A toy's small motor passes its torque to the gear train through this part. The motor's plain round shaft is 1 mm thick and stands 4.3 mm out of its front face, which is the datum. It drives an acetal wheel of 38 teeth, module 0.4, pressure angle 20 degrees, profile shift −0.4, tip diameter 15.9 mm and root diameter 14.0 mm. The wheel's axis is 9.2 mm away and its teeth lie 0.5 to 2.0 mm from the motor's face. The reduction must be 4.75:1. A fixed stop stands 4.7 mm from that face. Torque reaches 0.065 mN·m at stall, at a rated 10,000 rpm, dry. We need 100,000 a year.

A reduction of 4.75 from 38 teeth means 8 teeth. So few would be deeply undercut, so I shift the profile by +0.4, which matches the wheel's −0.4 and keeps the 9.2 mm centres. The tip is 4.24 mm across and the root 2.32 mm, which leaves 0.08 mm of clearance to the wheel at both.

It runs dry, so I mould it in acetal, with teeth and bore drawn straight from one side of the mould and the gate on the end face. The bore is 0.96 mm for the 1 mm shaft. That press has little to hold: 0.065 mN·m is 0.13 N at the shaft's surface. Around the bore 0.68 mm of wall remains under the teeth, and the tooth roots are rounded so that the press doesn't start a crack there.

It is 4 mm long and sits flush with the shaft's end, 0.4 mm short of the stop.

The model, in CadQuery:

```python
"""Motor pinion. z = 0 is its end toward the motor, 0.3 mm off the motor's front face; +Z points to the shaft's free end."""

import math
import cadquery as cq

PINION_GRIP = 0.04
LEAD = 0.2
MODULE, PRESSURE_ANGLE, BACKLASH, ROOT_ROUND = 0.4, 20, 0.05, 0.2
PINION_TOOTH = (0.4, 0.9, 1.5)
MOTOR_TEETH = 8
MOTOR_SHAFT_D = 1
MOTOR_PINION_WIDTH = 4


def polar(radius, angle):
    return (radius * math.cos(math.radians(angle)), radius * math.sin(math.radians(angle)))


def teeth(module, count, tooth, rounded, backlash=BACKLASH):
    """The outline of an involute wheel with a tooth on +X. rounded is the depth of a round root."""
    (shift, addendum, dedendum), pitch, angle = tooth, module * count / 2, math.radians(PRESSURE_ANGLE)
    base, root, tip = pitch * math.cos(angle), pitch - module * (dedendum - shift), pitch + module * (addendum + shift)
    thick = module * (math.pi / 2 + 2 * shift * math.tan(angle)) - backlash / 2
    involute = lambda a: math.tan(a) - a
    half = lambda r: math.degrees(thick / (2 * pitch) + involute(angle) - involute(math.acos(base / r)))
    mid = (base + tip) / 2

    wheel = cq.Workplane("XY").moveTo(*polar(root + rounded, -half(base)))
    for k in range(count):
        middle, following = k * 360 / count, (k + 1) * 360 / count
        wheel = (
            wheel.lineTo(*polar(base, middle - half(base)))
            .threePointArc(polar(mid, middle - half(mid)), polar(tip, middle - half(tip)))
            .lineTo(*polar(tip, middle + half(tip)))
            .threePointArc(polar(mid, middle + half(mid)), polar(base, middle + half(base)))
            .lineTo(*polar(root + rounded, middle + half(base)))
            .threePointArc(polar(root, (middle + following) / 2), polar(root + rounded, following - half(base)))
        )
    return wheel.close()


bore_r = (MOTOR_SHAFT_D - PINION_GRIP) / 2
bore = (
    cq.Workplane("XZ")
    .polyline([(0, 0), (bore_r + LEAD, 0), (bore_r, LEAD), (bore_r, MOTOR_PINION_WIDTH), (0, MOTOR_PINION_WIDTH)])
    .close()
    .revolve(360, (0, 0, 0), (0, 1, 0))
)

gear = teeth(MODULE, MOTOR_TEETH, PINION_TOOTH, rounded=ROOT_ROUND).extrude(MOTOR_PINION_WIDTH).cut(bore)

result = gear
```
